- Joins a metal gas tube to the lower end of a ceramic isolator in an ion source's gas line, with a helium-tight joint that lies in vacuum.
- Ceramic: an alumina tube, 16 mm outside and 10.2 mm bore, ground square at its end.
- Gas tube: stainless, 6.35 mm outside, on the same axis.
- Inside the ceramic stands a loose stack of rings and wire meshes, 10 mm across. It must rest on this part and not fall into the gas tube.
- Argon, oxygen or nitrogen passes at up to 50 sccm.
- The line is baked at 150 °C many times, and the joint must not crack the ceramic.
- 40 a year.

Glue and rubber would outgas and age in the bakes, so both joints are brazed. The danger is the ceramic cracking as the joint cools, which is why I choose Kovar: it shrinks nearly as little as alumina, where stainless shrinks over twice as much.

The part is a stepped cap turned from bar. A socket 16.05 mm wide and 5 mm deep fits over the ceramic, with the 0.05 mm of play that the braze needs. Its wall is just under 1 mm, thin enough to give a little. The ceramic stands on a 3 mm floor.

A 6.4 mm hole through the floor takes the gas tube. Being smaller than the 10 mm meshes, it lets the floor carry their stack. A neck, 10 mm across and 7 mm long, continues from the floor, so the tube is held over 10 mm in all and cannot tilt while it is brazed.

The part in CadQuery (millimetres):

```python
"""Isolator base, drawn upside down: the socket opens toward -Z, and the ceramic's end rests on the floor at Z = 0."""

import cadquery as cq

TUBE_D = 6.35
BRAZE_GAP = 0.05
CERAMIC_D = 16
SOCKET_D, SOCKET_BORE, SOCKET_L, SOCKET_FLOOR = 18, CERAMIC_D + BRAZE_GAP, 5, 3
TERMINAL_D = 10
BASE_L = 10

socket = cq.Workplane("XY", origin=(0, 0, -SOCKET_L))

result = (
    socket.circle(SOCKET_D / 2)
    .extrude(SOCKET_L + SOCKET_FLOOR)
    .union(socket.circle(TERMINAL_D / 2).extrude(SOCKET_L + BASE_L))
    .cut(socket.circle(SOCKET_BORE / 2).extrude(SOCKET_L))
    .cut(socket.circle((TUBE_D + BRAZE_GAP) / 2).extrude(SOCKET_L + BASE_L))
)
```
